- Middle body of an 80 mm square servo motor. It joins two end shields 72 mm apart, holds the stator and sheds its heat.
- Datum: front end face and motor axis.
- Each end: shield spigot 75.97 mm, 4 mm long, with a 74 x 1 O-ring; four M4 screws at (35.5, 22) mm and every 90°, entering 10.3 mm.
- Stator: steel, 75.08 mm outside, from 6.5 to 48.5 mm.
- Ring board: 71 mm, at 56 to 57.6 mm. Its 3.6 mm wide tab reaches 37 mm radius, opposite the outlet.
- Brake: 68 mm across, from 59.6 mm to the rear.
- M6 mounting screws on a 90 mm circle, heads 10 mm, enter along the corners.
- Outlet on one flat: 9.9 mm socket shank at 60.5 mm; M2 screws at 47 and 66 mm, 8 mm either side.
- Peak torque 7.1 N m; body about 108 °C; IP65.
- 20,000 a year.

The section hardly changes along its length, so I extrude it in 6063-T6. A casting with 1° of draft would lose 1.3 mm a side over 72 mm. The extrusion also supplies the corner channels and a 4 mm keyway for the board's tab.

The 72 mm bore clears the brake. From the front it is turned to 75 mm as far as a shoulder at 48.5 mm, which places the stator. The 0.08 mm shrink fit nearly vanishes when hot: 11 x 10⁻⁶ x 75 x 88 = 0.07 mm. Retaining compound must therefore hold the torque as well.

Both ends are bored to 76 mm for the spigots. This leaves 2 mm of wall at the flats but only 1.5 mm behind the channels. The M4 threads are 13 mm deep.

The rear M2 holes are blind, with about 0.7 mm of wall left beneath them. The front two pass through the wall, where the stator covers them but does not seal them. For IP65, their screws must be set in thread-locker.

The model, in CadQuery:

```python
"""Housing. z = 0 is its front end face, and +z runs to the rear. CORE_END and POWER_Z are measured from the motor's mounting face, which lies NECK_L further forward."""

import math
import cadquery as cq

FRAME = 80
FLAT_W = 55  # the four flats between the corner channels
EAR_R = 2
CHANNEL_R = 6.2  # room for the mounting screws
BARREL_D = 79  # floor of the channels
CREASE_R = 1
NECK_L = 24
HOUSING_L = 72
TIE_AT = (35.5, 22)  # screws of the end shields, four times round
MOUNT_PCD = 90
LEAD_IN = 0.5
PITCH = {2: 0.4, 3: 0.5, 4: 0.7, 6: 1}
REGISTER_D = 76
REGISTER_L = 4
TIE_TAP, TIE_DRILL = 13, 16
EXTRUDED_BORE = 72
BORE_KEYWAY_W, BORE_KEYWAY_R = 4, 37.3  # it takes the ring board's tab
CORE_END = 72.5  # of stator and rotor
STATOR_D = 75
STATOR_BORE = 46
POWER_Z = 84.5
POWER_HOLE, POWER_TAP, POWER_DRILL = 10, 3.3, 3.9
POWER_SCREW_X, POWER_SCREW_Y = (-5.5, 13.5), 8


def slope(degrees):
    return math.tan(math.radians(degrees))


def four_times(x, y):
    return [(x, y), (-y, x), (-x, -y), (y, -x)]


def revolved(*corners):
    """A section revolved about z, from corners (r, z)."""
    return cq.Workplane("XZ").polyline(corners).close().revolve(360, (0, 0, 0), (0, 1, 0))


def tapped_hole(d, thread, drilled):
    """A blind tapped hole that enters at z = 0 and runs toward +z."""
    core = (d - PITCH[d]) / 2
    return revolved((0, 0), (d / 2, 0), (d / 2, thread), (core, thread), (core, drilled), (0, drilled + core * slope(20)))


def reach(edge):
    center = edge.Center()
    return max(abs(center.x), abs(center.y))


def body():
    """The body: four flats, and a channel down each corner."""
    channels = cq.Workplane("XY").polarArray(MOUNT_PCD / 2, 45, 360, 4).circle(CHANNEL_R).extrude(HOUSING_L)
    barrel = cq.Workplane("XY").circle(BARREL_D / 2).extrude(HOUSING_L)
    return (
        cq.Workplane("XY")
        .box(FRAME, FLAT_W, HOUSING_L, centered=(True, True, False))
        .union(cq.Workplane("XY").box(FLAT_W, FRAME, HOUSING_L, centered=(True, True, False)))
        .edges("|Z").filter(lambda e: reach(e) > FLAT_W / 2 + 1).fillet(EAR_R)
        .cut(channels)
        .union(barrel)
        .edges("|Z").filter(lambda e: reach(e) < FRAME / 2 - EAR_R - 0.1).fillet(CREASE_R)
    )


def power_screws():
    return [(x, y) for x in POWER_SCREW_X for y in (-POWER_SCREW_Y, POWER_SCREW_Y)]


def housing_bore():
    """The hollow of the extrusion."""
    keyway = (
        cq.Workplane("XY")
        .center(-BORE_KEYWAY_R / 2, 0)
        .rect(BORE_KEYWAY_R, BORE_KEYWAY_W)
        .extrude(HOUSING_L)
        .edges("|Z").fillet(0.5)
    )
    return cq.Workplane("XY").circle(EXTRUDED_BORE / 2).extrude(HOUSING_L).union(keyway)


def side_plane(x, y, z):
    """A plane on the side of the outlets: its x runs forward, its z away from the body."""
    return cq.Plane(origin=(x, y, z), xDir=(0, 0, -1), normal=(1, 0, 0))


register, deep, shoulder, side = REGISTER_D / 2, REGISTER_L + 0.5, CORE_END - NECK_L, side_plane(FRAME / 2, 0, POWER_Z - NECK_L)
housing = body().cut(housing_bore()).cut(revolved(
    (0, 0), (register + 0.3, 0), (register, 0.8), (register, deep), (STATOR_D / 2, deep + LEAD_IN), (STATOR_D / 2, shoulder), (STATOR_BORE / 2, shoulder),
    (STATOR_BORE / 2, HOUSING_L - deep), (register, HOUSING_L - deep), (register, HOUSING_L - 0.8), (register + 0.3, HOUSING_L), (0, HOUSING_L)))

tie_hole = tapped_hole(4, TIE_TAP, TIE_DRILL).val()
for x, y in four_times(*TIE_AT):
    housing = housing.cut(cq.Workplane(obj=tie_hole.moved(cq.Location((x, y, 0)))))
    housing = housing.cut(cq.Workplane(obj=tie_hole.moved(cq.Location((x, y, HOUSING_L), (1, 0, 0), 180))))

# hole for the power socket; the hood's rear screws have blind holes, and those of its front screws go through to the stator, so thread-locker seals them
housing = housing.cut(
    cq.Workplane(side)
    .circle(POWER_HOLE / 2)
    .pushPoints(power_screws()[2:])
    .circle(1)
    .extrude(-FRAME / 8)
)
power_hole = tapped_hole(2, POWER_TAP, POWER_DRILL).val()
for x, y in power_screws()[:2]:
    place = cq.Location(side) * cq.Location((x, y, 0), (1, 0, 0), 180)
    housing = housing.cut(cq.Workplane(obj=power_hole.moved(place)))

result = housing
```
